- Keeps spray and wash water out of the joint between the two plastic covers of a drone's electronics bay.
- The covers' rims are flat, 2 mm thick and face each other 2 mm apart all round when screwed down.
- Their common outer outline, from its centre: half width 150 mm, half length 178 mm, corners cut by flats at 175 mm (45°) and 178 mm (57° from the width axis), all corners rounded to 7 mm.
- It must not stand out beyond that outline.
- Four screws near (±66, ±124) mm close each cover, so the closing force has to be low.
- The upper cover is taken off for service, and the seal stays on it.
- Outdoors, 0 to 40 °C, pesticide mist.
- Needed: 2,000 a year.

Few screws and thin plastic rims call for a soft seal, so I take foam: closed-cell EPDM, since open cells would let the wash water soak through. It is 3 mm thick and the gap squeezes it to 2 mm, a third of its height, which also takes up some waviness in the rims.

The band follows the covers' outer outline and is 4 mm wide. That is twice the rim's width: a 2 mm strip of foam this long would be hard to handle and to place.

It is one closed ring without a joint that could leak. A flat ring of constant thickness is a single stroke of a steel-rule die. The inner corners are rounded to 3 mm, which keeps the band equally wide round the 7 mm outer corners. It is glued to the upper cover.

The model, in FreeCAD:

```python
"""Canopy seal."""

import math

import FreeCAD as App
import Part
from FreeCAD import Vector

COVER_ROUND = 7
BODY_SIDE, BODY_END, BODY_ARM, BODY_FLANK = 150, 178, 175, 178  # from the centre to the side, nose, arm and flank facets
FLANK_BEARING = 57
SEAL_T = 3
SEAL_W = 4


def polar(radius, bearing):
    angle = math.radians(bearing)
    return Vector(radius * math.cos(angle), radius * math.sin(angle), 0)


def body_plan(inset):
    """The outline that shell, seal and canopy share."""
    facets = [
        (BODY_SIDE, 0),
        (BODY_ARM, 45),
        (BODY_FLANK, FLANK_BEARING),
        (BODY_END, 90),
        (BODY_FLANK, 180 - FLANK_BEARING),
        (BODY_ARM, 135),
        (BODY_SIDE, 180),
        (BODY_ARM, 225),
        (BODY_FLANK, 180 + FLANK_BEARING),
        (BODY_END, 270),
        (BODY_FLANK, 360 - FLANK_BEARING),
        (BODY_ARM, 315),
        (BODY_SIDE, 360),
    ]
    radius = COVER_ROUND - inset
    corners = []
    for (reach1, b1), (reach2, b2) in zip(facets, facets[1:]):
        # the corner's arc centre lies COVER_ROUND inside both facets
        d1, d2 = reach1 - COVER_ROUND, reach2 - COVER_ROUND
        n1, n2 = polar(1, b1), polar(1, b2)
        det = n1.x * n2.y - n1.y * n2.x
        centre = Vector((d1 * n2.y - d2 * n1.y) / det, (d2 * n1.x - d1 * n2.x) / det, 0)
        corners.append([centre + polar(radius, b) for b in (b1, (b1 + b2) / 2, b2)])

    edges = []
    for i, (start, middle, end) in enumerate(corners):
        edges.append(Part.LineSegment(corners[i - 1][2], start).toShape())
        edges.append(Part.Arc(start, middle, end).toShape())
    return Part.Face(Part.Wire(edges))


outer = body_plan(0).extrude(Vector(0, 0, SEAL_T))
inner = body_plan(SEAL_W).extrude(Vector(0, 0, SEAL_T))

result = outer.cut(inner)
Part.show(result)
```
